This arm carries a folding quadcopter's left rear rotor, swings 120° forward by hand, locks at both ends, and comes free when pressed down 2.1 mm against a 12 N spring. Heights are from the ground, lengths from the hinge axis: the fork's lugs leave z 51.9 to 72.6, and the upper one has three radial pockets 120° apart, one along the open arm (5.7 to 10.8 mm out, 4.8 wide, 2.4 deep, 12° flanks); a 4.98 mm pin turns with the arm, held by an M3 set screw at z 57.2; the 35 mm motor sits 185.8 mm out at z 59 on four M3 screws (16 × 19 pattern), a 30 mm foot with a central M3 screw joins below it at z 35 (its screw and the set screw hold in M3 inserts, 4 mm across and 4 mm long), and three 1.8 mm motor leads run hidden past the hinge. The motor pulls up with 20 N in the proof test; 300 a year, used in rain.

A hollow limb with a lead channel, a motor pod and a lock in one piece suits PA12 printed in a powder bed; at 300 a year a mould with such cores would not pay. Only the 5 mm pin bore is reamed.

The tube has 1.5 mm walls, but from 90 mm out its floor thins, to 0.8 mm beside the pod; there the proof load's lever is only 22 mm, and the stress stays under 1 MPa. At the edge of the drain hole it rises about threefold, to less than 3 MPa. At its slimmest, 30 mm from the hinge and about 15 × 20 mm, the proof load gives 20 N × 156 mm / 450 mm³ = 7 MPa.

The knuckle is 26 mm across and 18 mm high, which leaves the 2.1 mm drop below it. Three dogs, 2.4 mm high, enter the fork's pockets by 1.8 mm, so the drop clears them. Their flanks lean 12° and hold themselves while friction exceeds 0.21.

A 6 mm slot takes the three leads, 5.4 mm when stacked, round a 9 mm drum. An 8 mm hole under the motor clears its shaft and drains the seat. The tube's floor falls to z 45.5 at the pod, 13.6 mm below the edge of the lead hole, and undrained it would hold about 17 ml of rain. A 6 mm hole down through that floor, 160 mm from the hinge, lets it out: surface tension can hold some 9 mm of water above a 3 mm hole, but only about 3 mm above this one, which is under 1 ml. Above the seat the blends end in a land 17 mm from the motor's axis, because a feather edge would not sinter.

The part in CadQuery (millimetres):

```python
"""Rear arm left."""

import math
import cadquery as cq

WALL = 1.6
SEAM = 0.3
REAR_HINGE = (52, 86)
REAR_MOTOR = (206, 190)
REAR_SEAT = 59
REAR_L = math.dist(REAR_HINGE, REAR_MOTOR)
REAR_ARM = [(5, -9, 9, 52, 75, 4), (16, -9, 9, 52, 74.5, 4), (30, -7.5, 7.5, 52.5, 73, 4), (90, -8, 8, 49, 72, 4), (REAR_L - 8, -8.5, 8.5, 44, 71, 4)]
ARM_WALL = 1.5
TUBE_DRAIN = (160, 6)  # from the hinge, and diameter; surface tension would keep water above a much smaller hole
PIN_D = 5
REAR_Z, REAR_KNUCKLE, REAR_R, REAR_SLOT = 63, 18, 13, (60.5, 66.5)
REAR_EARS = (REAR_Z - REAR_KNUCKLE / 2, REAR_Z + REAR_KNUCKLE / 2)
TEETH = 3
TOOTH_R = (6, 10.5)
TOOTH_TOP = 4
TOOTH_H = 2.4
TOOTH_FLANK = 12
CHEEK = [(4, -12.3), (19, -9.3)]  # the knuckle's cheek, which ends in a step on the arm
DRUM_R = 4.5
REAR_CHANNEL = [(-20, -20), (0, -20), (0, 0), (20, -3), (20, 3.5), (8, 6), (0, 10.5), (0, 20), (-20, 20)]
GRUB_ANGLE = -133
GRUB_Z = REAR_Z - 5.8
POD_TOP = 4
POD_BLEND = 6
FOOT_Z = 35
FOOT_R = 15
REAR_POD_R = 18.3
BLEND_END = 17  # above the motor's seat, the rear arm's blends end in a land so far from its axis
BELL_D = 35
BELL_H = 18
MOTOR_HOLES = [(r * math.cos(math.radians(a)), r * math.sin(math.radians(a))) for r, a in ((9.5, 45), (8, 135), (9.5, 225), (8, 315))]  # 16 x 19 motor pattern
X, Z = cq.Vector(1, 0, 0), cq.Vector(0, 0, 1)


def polar(r, angle):
    return r * math.cos(math.radians(angle)), r * math.sin(math.radians(angle))


def rod(point, way, d, length):
    return cq.Workplane(cq.Plane(origin=point, normal=way)).circle(d / 2).extrude(length)


def block(x, y, z):
    return cq.Workplane("XY", origin=(x[0], y[0], z[0])).box(x[1] - x[0], y[1] - y[0], z[1] - z[0], centered=False)


def prism(points, span):
    """The outline drawn out along z."""
    return cq.Workplane("XY", origin=(0, 0, span[0])).polyline(points).close().extrude(span[1] - span[0])


def panel(x, u, v, r):
    """A rectangle between those limits, with round corners, across the arm at x."""
    wire = cq.Workplane("YZ", origin=(x, sum(u) / 2, sum(v) / 2)).rect(u[1] - u[0], v[1] - v[0]).val()
    return wire.fillet2D(r, wire.Vertices())


def even(rows, count):
    """Rows at even steps, on curves that pass through the given ones and never overshoot them."""
    steps = [math.hypot(b[0] - a[0], max(abs(v - u) for u, v in zip(a[1:], b[1:]))) ** 0.5 for a, b in zip(rows, rows[1:])]
    rates = [[(v - u) / h for u, v in zip(a, b)] for a, b, h in zip(rows, rows[1:], steps)]
    slopes = [rates[0], *([2 * p * q / (p + q) if p * q > 0 else 0 for p, q in zip(a, b)] for a, b in zip(rates, rates[1:])), rates[-1]]
    out = []
    for i in range(count):
        s, k = i * sum(steps) / (count - 1), 0
        while k < len(steps) - 1 and s > steps[k]:
            s, k = s - steps[k], k + 1
        t, h = s / steps[k], steps[k]
        out.append([(1 + 2 * t) * (1 - t) ** 2 * a + t * (1 - t) ** 2 * h * p + t * t * (3 - 2 * t) * b + t * t * (t - 1) * h * q for a, b, p, q in zip(rows[k], rows[k + 1], slopes[k], slopes[k + 1])])
    return out


def limb(rows, wall=0, count=14):
    """A smooth bar along x through rounded rectangles; with a wall, the room inside it."""
    sections = [panel(h, (u0 + wall, u1 - wall), (v0 + wall, v1 - wall), r - wall) for h, u0, u1, v0, v1, r in even(rows, count)]
    return cq.Workplane(obj=cq.Solid.makeLoft(sections))


def shoulder(x, seat, top):
    """Seen from the side: what is taken off an arm's end, round the motor."""
    points = [(x - 45, top + 2), (x - BELL_D / 2 - 0.5, top + 0.3), (x - BELL_D / 2 + 3.5, seat), (x + 30, seat), (x + 30, top + 30), (x - 45, top + 30)]
    return (
        cq.Sketch()
        .polygon([*points, points[0]])
        .vertices(cq.selectors.BoxSelector((x - 40, seat - 1, -1), (x, top + 1, 1)))
        .fillet(4)
    )


def face_teeth():
    """The radial dogs that lock a rear arm, open and folded."""
    foot, crest = TOOTH_TOP / 2 + TOOTH_H * math.tan(math.radians(TOOTH_FLANK)), TOOTH_TOP / 2
    tooth = (
        cq.Workplane("YZ", origin=(TOOTH_R[0], 0, REAR_EARS[1]))
        .polyline([(-foot, 0), (foot, 0), (crest, TOOTH_H), (-crest, TOOTH_H)])
        .close()
        .extrude(TOOTH_R[1] - TOOTH_R[0])
    )
    return [tooth.rotate((0, 0, 0), (0, 0, 1), 360 / TEETH * k) for k in range(TEETH)]


def rear_arm():
    low, high = REAR_EARS
    tube = limb(REAR_ARM)
    bore = limb([(REAR_R + 5, *REAR_ARM[1][1:]), *REAR_ARM[2:-1], (REAR_L - BELL_D / 2 - 2.6, *REAR_ARM[-1][1:])], ARM_WALL)

    cup = [(0, FOOT_Z), (FOOT_R, FOOT_Z), (REAR_POD_R - 1.2, FOOT_Z + 8), (REAR_POD_R, REAR_SEAT - 7), (REAR_POD_R, REAR_SEAT + 30), (0, REAR_SEAT + 30)]
    side = (
        cq.Sketch()
        .polygon([*cup, cup[0]])
        .vertices(cq.selectors.BoxSelector((1, FOOT_Z + 1, -1), (REAR_POD_R + 1, REAR_SEAT - 2, 1)))
        .fillet(25)
    )
    pod = cq.Workplane("XZ").placeSketch(side).revolve(360, (0, 0, 0), (0, 1, 0))

    inside = (
        cq.Workplane("XZ")
        .polyline([(0, FOOT_Z), (FOOT_R - WALL, FOOT_Z), (FOOT_R - WALL, FOOT_Z + 2), (REAR_POD_R - 1.2 - WALL, FOOT_Z + 9), (REAR_POD_R - WALL, REAR_SEAT - POD_TOP), (0, REAR_SEAT - POD_TOP)])
        .close()
        .revolve(360, (0, 0, 0), (0, 1, 0))
        .cut(block((-1.2, 1.2), (-20, 20), (FOOT_Z, FOOT_Z + 9)))  # bridge for the foot's screw
        .cut(rod((0, 0, FOOT_Z), Z, 8, 9))
    )

    # the tube meets the pod in one loop of edges
    joint = cq.selectors.BoxSelector((REAR_L - REAR_POD_R - 2, -12, 40), (REAR_L - 10, 12, 75), boundingbox=True)
    p = tube.union(pod.translate((REAR_L, 0, 0))).edges(joint).fillet(POD_BLEND)
    p = p.cut(cq.Workplane("XZ").placeSketch(shoulder(REAR_L, REAR_SEAT, REAR_ARM[-1][4])).extrude(30, both=True))

    p = (
        p.cut(rod((0, 0, 40), Z, 2 * (REAR_R + SEAM), 50))
        .union(rod((0, 0, low), Z, 2 * REAR_R, REAR_KNUCKLE))
        .union(prism([(0, 0), *CHEEK, (CHEEK[1][0], 7), (0, 7)], (low, high)))
    )
    for tooth in face_teeth():
        p = p.union(tooth)

    # the leads' way through the knuckle, round the drum
    channel = prism(REAR_CHANNEL, REAR_SLOT).cut(rod((0, 0, REAR_SLOT[0]), Z, 2 * DRUM_R, REAR_SLOT[1] - REAR_SLOT[0]))
    p = (
        p.cut(bore)
        .cut(inside.translate((REAR_L, 0, 0)))
        .cut(channel)
        .cut(rod((0, 0, low), Z, PIN_D, REAR_KNUCKLE))
        .cut(rod((0, 0, GRUB_Z), cq.Vector(*polar(1, GRUB_ANGLE), 0), 3.2, REAR_R + 1))
        .cut(rod((*polar(REAR_R + 1, GRUB_ANGLE), GRUB_Z), cq.Vector(*polar(-1, GRUB_ANGLE), 0), 4, 7))
        .cut(rod((REAR_L, 0, FOOT_Z), Z, 4, 7))
        .cut(rod((TUBE_DRAIN[0], 0, REAR_SEAT), -Z, TUBE_DRAIN[1], REAR_SEAT - FOOT_Z))  # drains the tube through its floor
    )

    # the motor's seat, and the way for its leads into the arm
    return (
        p.cut(rod((REAR_L, 0, REAR_SEAT), Z, BELL_D + 2, 20))
        .cut(rod((REAR_L, 0, REAR_SEAT), -Z, 8, POD_TOP))  # clears the shaft's clip, and drains
        .cut(rod((REAR_L - BELL_D / 2, 0, REAR_SEAT + 2.6), -X, 5, 6))
        .cut(block((REAR_L - BLEND_END, REAR_L), (-REAR_POD_R, REAR_POD_R), (REAR_SEAT, REAR_SEAT + BELL_H)))
    )


arm = rear_arm()
x = REAR_L
z = REAR_SEAT

holes = cq.Workplane("XY", origin=(x, 0, z)).pushPoints(MOTOR_HOLES).circle(3.4 / 2).extrude(-POD_TOP)

result = arm.cut(holes)
```
